Hot gas at up to 28 bar goes through this line from a freeze dryer's compressor, which moves on rubber feet, to a condenser bolted to the base. From the mouth of the compressor's stub, the condenser's inlet lies 80 mm to the right, 270 mm forward and 130 mm up; both open to the rear and take a 6 mm tube 10 mm deep. The compressor's body reaches 38 mm to the right of the stub and 114 mm above it, the cabinet's side wall is 153.8 mm to the right, and one line is needed in each of 300 machines a year.

A short link between a moving compressor and a fixed condenser would tire at its joints, so the line takes the long way round. It leaves the stub for 55 mm to the rear, rises 130 mm, crosses 80 mm to the right, and runs 325 mm forward beside the compressor into the condenser.

That last leg takes up and down and sideways movement at about 6 x 120,000 x 3 / 325² = 20 MPa a millimetre. Movement fore and aft bends the riser and the cross leg instead. The leg passes about 39 mm to the side of the compressor's body and above its top, so the two can't touch.

Copper tube of 6 x 0.75 mm fits both sockets. At 28 bar its wall bears 2.8 x 4.5 / 1.5 = 8.4 MPa. All three bends have a 30 mm radius, for one bending tool, and there is no joint between the ends.

The part in OpenSCAD (millimetres):

```openscad
// Discharge line. The mouth of the compressor's stub is at DISCHARGE_PORT,
// not at the origin; x runs to the right, y to the rear and z up.

$fn = 96;

DISCHARGE = [6, 0.75];  // outside diameter, wall
SOCKET = 10;
COMPRESSOR_Y = -100;
DISCHARGE_PORT = [75, COMPRESSOR_Y + 95, 160];
CONDENSER_IN = [155, -275, 290];
LINE_BEND = 30;
DISCHARGE_Y = 50;
BEND_STEPS = 32;

function heading(points, i) =
    (points[i + 1] - points[i]) / norm(points[i + 1] - points[i]);

// Vector w, square to a, carried through angle t of a bend from a to b
function turn(w, a, b, t) = w + (w * b) * ((cos(t) - 1) * b - sin(t) * a);

// Reference direction of the section along leg i
function side(points, i, start) =
    i == 0 ? start
           : turn(side(points, i - 1, start),
                  heading(points, i - 1), heading(points, i), 90);

// Stations [centre, tangent, side] along a line with right-angle bends;
// start is a unit vector square to the first leg
function run(points, radius, start) =
    let (last = len(points) - 1)
    [
        [points[0], heading(points, 0), start],
        for (i = [1 : last - 1])
            let (a = heading(points, i - 1),
                 b = heading(points, i),
                 w = side(points, i - 1, start),
                 centre = points[i] + radius * (b - a))
            for (s = [0 : BEND_STEPS])
                let (t = 90 * s / BEND_STEPS)
                [centre + radius * (sin(t) * a - cos(t) * b),
                 cos(t) * a + sin(t) * b,
                 turn(w, a, b, t)],
        [points[last], heading(points, last - 1), side(points, last - 1, start)]
    ];

module tube(path, d, wall) {
    n = $fn;
    count = len(path);
    inner = n * count;  // index of the first point of the bore
    end = n * (count - 1);

    skin = [
        for (r = [d / 2, d / 2 - wall], p = path, k = [0 : n - 1])
            p[0] + r * (cos(360 * k / n) * p[2]
                        + sin(360 * k / n) * cross(p[1], p[2]))
    ];

    outside = [
        for (j = [0 : count - 2], k = [0 : n - 1])
            let (m = (k + 1) % n)
            [j * n + k, (j + 1) * n + k, (j + 1) * n + m, j * n + m]
    ];
    bore = [
        for (j = [0 : count - 2], k = [0 : n - 1])
            let (m = (k + 1) % n)
            [inner + j * n + k, inner + j * n + m,
             inner + (j + 1) * n + m, inner + (j + 1) * n + k]
    ];
    start_face = [
        for (k = [0 : n - 1])
            let (m = (k + 1) % n)
            [k, m, inner + m, inner + k]
    ];
    end_face = [
        for (k = [0 : n - 1])
            let (m = (k + 1) % n)
            [end + k, inner + end + k, inner + end + m, end + m]
    ];

    polyhedron(points = skin,
               faces = concat(outside, bore, start_face, end_face),
               convexity = 6);
}

function socketed(port, depth = SOCKET) = [port[0], port[1] - depth, port[2]];

DISCHARGE_RUN = [
    socketed(DISCHARGE_PORT),
    [DISCHARGE_PORT[0], DISCHARGE_Y, DISCHARGE_PORT[2]],
    [DISCHARGE_PORT[0], DISCHARGE_Y, CONDENSER_IN[2]],
    [CONDENSER_IN[0], DISCHARGE_Y, CONDENSER_IN[2]],
    socketed(CONDENSER_IN)
];

tube(run(DISCHARGE_RUN, LINE_BEND, [0, 0, 1]), DISCHARGE[0], DISCHARGE[1]);
```
